A toothed belt turns the relief cam of a gear shaper once for each turn of the crank. This is the driven wheel on the camshaft.

- Driving wheel: 44 teeth. The ratio must be exactly 1:1.
- Belt: round tooth, 8 mm pitch to ISO 13050, 30 wide. It must not run off the wheel.
- Shaft: 48 diameter with a 14 x 9 key, 40 long, sunk 5.5. A collar and a circlip hold the wheel between them, 50 mm apart.
- The wheel is lowered into the base through an opening of 160 x 190, and the shaft is then slid through it.
- Torque up to 30 N m, speed up to 1,000 rpm.
- Air with oil mist, no direct oil.
- One in each machine, 20 machines a year.

A ratio of 1:1 needs 44 teeth here too, which makes the pitch diameter 44 x 8/π = 112 mm. The belt then pulls with 30/0.056 = 535 N.

The wheel is turned from C45, milled for its teeth, broached for the key and blackened. It fills the 50 mm between collar and circlip.

The teeth are 34 wide, 2 mm more than the belt on each side. Beyond them, at both ends, is a plain shoulder of 100 diameter and 8 long, the seat for a pressed guide ring that keeps the belt on. The shoulders lie below the tooth roots at 103.9, so the cutter runs straight through, which fixed flanges would prevent.

The bore is 48, chamfered at both ends so the shaft finds its way in. The keyway runs the full length. On the key's straight 26 mm the torque presses with 1,250 N / (3.5 x 26) = 14 MPa, which is light for C45.

The part in CadQuery (millimetres):

```python
"""Cam pulley."""

import math
import cadquery as cq

EDGE_BREAK = 0.5
TEETH = 44
BELT_PITCH = 8
BELT_LAND = 0.69
PULLEY_GROOVE = (3.4, 2.65)
FLANK_ANGLE = 7
TIP_R = 0.9
PULLEY_W = 50
PULLEY_SHOULDER = (100, 8)
KEY = {24: (8, 7, 4, 3.3), 48: (14, 9, 5.5, 3.8), 55: (16, 10, 6, 4.3), 70: (20, 12, 7.5, 4.9)}  # DIN 6885


def polar(radius, angle):
    return radius * math.cos(math.radians(angle)), radius * math.sin(math.radians(angle))


PULLEY_R = TEETH * BELT_PITCH / (2 * math.pi) - BELT_LAND


def round_tooth(depth, radius, width):
    """An 8M tooth or groove that stands on the x axis, with a foot under it."""
    x, y = polar(radius, FLANK_ANGLE)
    y += depth - radius
    foot = x + (y + 1) * math.tan(math.radians(FLANK_ANGLE))
    return (
        cq.Workplane("XY")
        .moveTo(x, y)
        .threePointArc((0, depth), (-x, y))
        .lineTo(-foot, -1)
        .lineTo(foot, -1)
        .close()
        .extrude(width / 2, both=True)
    )


def pulley_teeth(width):
    groove = round_tooth(*PULLEY_GROOVE, width + 2).rotate((0, 0, 0), (0, 0, 1), 90).val()
    grooves = (
        cq.Workplane("XY")
        .polarArray(PULLEY_R, 0, 360, TEETH)
        .eachpoint(lambda loc: groove.moved(loc))
    )
    return (
        cq.Workplane("XY")
        .circle(PULLEY_R)
        .extrude(width / 2, both=True)
        .cut(grooves)
        .edges("|Z")
        .filter(lambda e: math.hypot(e.Center().x, e.Center().y) > PULLEY_R - 0.01)
        .fillet(TIP_R)
    )


shaft = 48

# A flanged pulley has a plain shoulder at each end.
shoulder, length = PULLEY_SHOULDER
pulley = (
    pulley_teeth(PULLEY_W - 2 * length)
    .union(cq.Workplane("XY").circle(shoulder / 2).extrude(PULLEY_W / 2, both=True))
    .faces(">Z")
    .workplane(origin=(0, 0, 0))
    .hole(shaft)
    .faces("<Z or >Z")
    .edges()
    .chamfer(EDGE_BREAK)
)

key_width, _, _, key_depth = KEY[shaft]
keyway = cq.Workplane("XY").box(
    shaft / 2 + key_depth, key_width, PULLEY_W, centered=(False, True, True)
)

result = pulley.cut(keyway)
```
